Under each motor of a small drone a lamp shines down through the arm's lower shell. This part lets the light out and carries the lamp board.
- Datum: the motor's axis, with heights from the shell's outer underside.
- The shell is 1.2 mm thick there, with a 16.2 mm hole. Inside, the room has a radius of 13.7 mm.
- The lamp board is a disc 18 mm across and 1.0 mm thick. Its underside, which carries the LEDs, sits at 3.6 mm.
- Two fixed posts, 2.3 mm thick at their tips, press on the board's top at 4.6 mm, 6.9 mm either side of the axis. A thin pin on each tip enters a hole in the board, ends within it and keeps the board from turning.
- Parts go in from above, before the arm is closed. No screws or glue.
- Nothing may stand out below the shell.
- 120,000 a year, four for each drone.

Since posts already press down on the board, the lens can be a loose cup that the closed arm traps. It is clear polycarbonate, injection moulded.

The window is a 16 mm disc, 1.1 mm thick, that fills the hole flush with the shell. At 1.2 mm height a flange spreads to 20.4 mm across and rests on the shell's inside, so the lens cannot drop through.

From the flange a rim rises to 4.4 mm. Inside it, a ledge at 3.6 mm carries the board's edge. The rim centres the disc with 0.1 mm of play and ends 0.2 mm below the board's top. The posts reach only 8.05 mm from the axis, inside the rim's 9.1 mm, so they meet the board and not the lens. The LEDs have 2.5 mm between board and window.

The post, board, lens and shell form one stack with no spring in it, so its heights need watching in production. The shape is round, with no undercut.

CAD program (build123d, mm):

```python
"""Pod lens. A cup that carries the lamp board."""

from build123d import *

WALL = 1.2
GAP = 0.1
LENS_D = 16
LAMP_D = 18
LAMP_Z = 3.6

r, seat = LENS_D / 2, LAMP_D / 2 + GAP
with BuildPart() as lens:
    with BuildSketch(Plane.XZ):
        Polygon((0, 0), (r - 0.3, 0), (r, 0.3), (r, WALL), (seat + 1.1, WALL), (seat + 1, LAMP_Z + 0.8), (seat + 0.02, LAMP_Z + 0.8), (seat, LAMP_Z), (seat - 0.8, LAMP_Z), (seat - 0.85, 2.3), (r - 1.1, 2.3), (r - 1.15, 1.1), (0, 1.1), align=None)
    revolve(axis=Axis.Z)

result = lens.part
```
